Staff in gloves change the CR2 cell of a surgical tracker by unscrewing this closure. The cell, 15.6 mm in diameter, stands 4.5 mm out of its tube. The tube's mouth is plain, 20.2 mm wide and 2 mm deep, for a 1 mm O-ring, and then threaded M20×1 down to 8.5 mm. A coil spring, 9 mm outside and 5 mm long when fitted, presses on the cell's end, and the cell's return current of up to 0.1 A flows through spring and closure into the tube. The tube is 26 mm wide outside. Washing and gas sterilisation must not reach the cell. One is fitted to each of 400 trackers a year.

The closure conducts, so it is metal with a conducting surface: aluminium 6061, nickel-plated rather than anodised. It is turned, bored and threaded, and the grip flutes are milled.

The threaded end reaches 7 mm into the tube: 2 mm of groove, 18.6 mm wide, which squeezes the O-ring to 0.8 mm, then 5 mm of M20×1. A 16 mm bore takes the end of the cell and leaves 1.3 mm of wall under the groove.

Outside the tube the cap is 11 mm long. That holds the 4.5 mm of cell, the 5 mm spring and an end wall of 1.5 mm. The spring's last 2 mm sit in a 9.5 mm pocket, which keeps it central while the cap is turned. A pocket no wider than the spring would leave nothing for the spring's tolerance or for its growth as it is compressed; this one leaves 0.25 mm all round. The head is 24 mm wide, inside the tube's 26 mm, with twelve flutes 0.6 mm deep for wet gloves.

CAD program (CadQuery, mm):

```python
"""Cell cap. z runs along the tube's axis, into the tube: the tube's mouth is at TUBE_Z, and the cell's inner end at 0."""

import cadquery as cq

GROOVE_H = 0.8
TUBE_Z = -22.5
CELL_CAP_D = 24
CELL_CAP_Z = -33.5
FLUTES = 12
CELL, CELL_BORE, CELL_THREAD, CELL_THREAD_L, CELL_FLOOR = (15.6, 27), 16, 20, 7, -32  # IEC CR15H270 (CR2)
CELL_SPRING = (0.6, 9, 3, 10, -CELL[1] - CELL_FLOOR)
CELL_POCKET_D = CELL_SPRING[1] + 0.5  # room for the spring's tolerance and its growth as it is compressed


def turned(points):
    """Revolves a section, given as (diameter, height) pairs, about z."""
    return cq.Workplane("XZ").polyline([(d / 2, z) for d, z in points]).close().revolve(360, (0, 0, 0), (0, 1, 0))


CELL_SEAL_D = CELL_THREAD + 0.2 - 2 * GROOVE_H

end = TUBE_Z + CELL_THREAD_L
cap = turned([(0, CELL_CAP_Z), (CELL_CAP_D - 2, CELL_CAP_Z), (CELL_CAP_D, CELL_CAP_Z + 1), (CELL_CAP_D, TUBE_Z - 1), (CELL_CAP_D - 2, TUBE_Z), (CELL_SEAL_D, TUBE_Z), (CELL_SEAL_D, TUBE_Z + 2),
              (CELL_THREAD, TUBE_Z + 2), (CELL_THREAD, end - 0.7), (CELL_THREAD - 1.4, end), (CELL_BORE + 0.6, end), (CELL_BORE, end - 0.3), (CELL_BORE, CELL_FLOOR + 2),
              (CELL_POCKET_D, CELL_FLOOR + 2), (CELL_POCKET_D, CELL_FLOOR), (0, CELL_FLOOR)])
flutes = (
    cq.Workplane("XY", origin=(0, 0, CELL_CAP_Z))
    .polarArray(CELL_CAP_D / 2 + 2.8, 0, 360, FLUTES)
    .circle(3.4)
    .extrude(TUBE_Z - CELL_CAP_Z)
)

result = cap.cut(flutes)
```
